- Closes the top of a robot's box column, and passes the lifting load into its walls.
- Positions are from the swivel axis, with "front" toward the arm.
- The column is 300 mm wide outside. It runs from 192 mm in front of the axis to 110 mm behind it. Its walls are 6 mm thick, the front one 15 mm.
- Three M16 lifting eyes screw into bosses of 40 mm diameter under the cap. Where they sit is open. Afterwards rubber plugs made for 20 mm holes close the openings.
- A bellows frame of 3 mm sheet hangs from the cap, in front of the column. It reaches 305 mm in front of the axis and has two M5 × 12 screws from below, at 40 mm either side and 255 mm in front.
- Load: 700 kg on the three eyes.
- Cardboard dust falls on it. One per robot, 60 a year.

One flat plate can be lid, lifting deck and bellows hanger. It is laser-cut from 10 mm S235 and welded to the column's walls.

It is 300 mm wide and 420 mm long: flush with the column at the rear, and 310 mm forward of the axis, which covers the bellows frame by 5 mm. The 10 mm thickness takes the 9 mm of M5 thread that comes through the frame.

The eye holes sit at 100 mm either side and 140 mm in front, and on the centre line 65 mm behind. Each is then 37 to 39 mm from the nearest wall's inner face, so the plate bends over a short span. They are 20 mm wide to suit the plugs, which also lets an M16 eye pass through to its boss.

The part in FreeCAD (millimetres):

```python
"""Column cap."""

import FreeCAD as App
import Part
from FreeCAD import Vector


def row(count, pitch, middle=0):
    return [middle + (k - (count - 1) / 2) * pitch for k in range(count)]


ACCESS_D = 20  # the holes for the lifting eyes, which rubber plugs close afterwards
COLUMN_W = 300
COLUMN_BACK = 110
RAIL_Y = -190
CAP_T, CAP_FRONT = 10, -310
EYES = [(100, -140), (-100, -140), (0, 65)]
BLOCK_H = 55
CARRIAGE_T = 20
CARRIAGE_BACK = RAIL_Y - BLOCK_H
CARRIAGE_MID = CARRIAGE_BACK - CARRIAGE_T / 2
FRAME_SCREWS = [(x, CARRIAGE_MID) for x in row(2, 80)]


def holes(places, d):
    return [Part.makeCylinder(d / 2, CAP_T + 2, Vector(x, y, -1)) for x, y in places]


cap = Part.makeBox(COLUMN_W, COLUMN_BACK - CAP_FRONT, CAP_T, Vector(-COLUMN_W / 2, CAP_FRONT, 0))
corners = [e for e in cap.Edges if abs(e.BoundBox.ZLength - CAP_T) < 0.01]
cap = cap.makeFillet(4, corners)
cap = cap.cut(holes(FRAME_SCREWS, 5) + holes(EYES, ACCESS_D))

result = cap
Part.show(result)
```
